A tractor's automatic hitch has a pin drive and switches between two upright cheeks, open at the top. They need a lid against dirt and hands, which comes off quickly for service. Take distances back from the tractor's rear face and up from the floor. The cheeks are 4 mm thick, and their outer faces are 170 mm apart from 6 to 183 mm back, then turn inward at 45° to 207 mm. Their top edges fall 4.5° to the rear, from 453.5 mm up at the front end. At the rear a chin plate, with its face at 207 mm back, offers two M6 threads, 37 mm either side of the centre and 371 mm up; it ends at 385 mm, so the gap above it must be closed too. Someone may lean on the lid with 300 N. 60 a year.

One folded sheet closes both openings. The top lies on the cheeks' sloping edges, and a tongue bent down at the rear covers the gap and the chin plate.

I use 3 mm S235, laser cut and bent once. Leaning on the middle gives 300 × 162 / 4 = 12 Nm between the cheeks. If 100 mm of the sheet's length shares it, that is 12,150 / 150 = 81 MPa.

The top is 170 mm wide, flush with the cheeks, and its rear corners are cut at 45° to follow them. The tongue is 114 mm wide and reaches down to 355 mm above the floor. Because the top slopes, the bend turns through 85.5° and not 90°, so the tongue hangs upright against the chin plate.

Two 6.6 mm holes in the tongue take the only screws. The front just rests on the cheeks, so the cap draws off to the rear. It is powder coated.

The model, in CadQuery:

```python
"""Hitch cap."""

from math import cos, radians, sin, tan
import cadquery as cq

RIGHT, LEFT = -1, 1
SIDES = (RIGHT, LEFT)
CLEAR = {3: 3.4, 4: 4.5, 5: 5.5, 6: 6.6, 8: 9, 10: 11, 12: 13.5}  # ISO 273 medium
BEND_RADIUS = {2: 2, 3: 3, 4: 4, 5: 5, 6: 8}
SKIN = 3
HITCH_HALF = 85
HITCH_TOP, HITCH_FALL, HITCH_FRONT, HITCH_KNEE, HITCH_END = 457, 4.5, -6, -183, -210


def sind(a):
    return sin(radians(a))


def cosd(a):
    return cos(radians(a))


def tand(a):
    return tan(radians(a))


def halves(corners):
    """The corners of the left half, then their mirror images."""
    return [*corners, *[(x, -y) for x, y in reversed(corners)]]


def cap_z(x):
    return HITCH_TOP + x * tand(HITCH_FALL)


CAP_SCREWS = [(s * 37, 0) for s in SIDES]

half = HITCH_HALF - (HITCH_KNEE - HITCH_END)
inner = BEND_RADIUS[SKIN]
outer = inner + SKIN
set_back = outer * tand((90 - HITCH_FALL) / 2)
bend_x, bend_z = HITCH_END + outer, cap_z(HITCH_END) - set_back  # bend axis
trim = set_back * cosd(HITCH_FALL)


def on_bend(radius, angle):
    return (bend_x + radius * cosd(angle), bend_z + radius * sind(angle))


# Sloping top panel, ending where the bend begins
slope = cq.Plane(
    origin=(0, 0, HITCH_TOP),
    xDir=(cosd(HITCH_FALL), 0, sind(HITCH_FALL)),
    normal=(-sind(HITCH_FALL), 0, cosd(HITCH_FALL)),
)
outline = halves([(HITCH_FRONT, HITCH_HALF), (HITCH_KNEE, HITCH_HALF), (HITCH_END + trim, half + trim)])
top = (
    cq.Workplane(slope)
    .polyline([(x / cosd(HITCH_FALL), y) for x, y in outline])
    .close()
    .extrude(-SKIN)
)

# Rear flange with its bend
bend_end = 90 + HITCH_FALL
bend_middle = (180 + bend_end) / 2
flange = (
    cq.Workplane("XZ")
    .moveTo(HITCH_END, 355)
    .lineTo(HITCH_END, bend_z)
    .threePointArc(on_bend(outer, bend_middle), on_bend(outer, bend_end))
    .lineTo(*on_bend(inner, bend_end))
    .threePointArc(on_bend(inner, bend_middle), (HITCH_END + SKIN, bend_z))
    .lineTo(HITCH_END + SKIN, 355)
    .close()
    .extrude(half - 1, both=True)
)

screw_holes = (
    cq.Workplane("YZ", origin=(HITCH_END, 0, 371))
    .pushPoints(CAP_SCREWS)
    .circle(CLEAR[6] / 2)
    .extrude(20)
)

result = top.union(flange).cut(screw_holes)
```
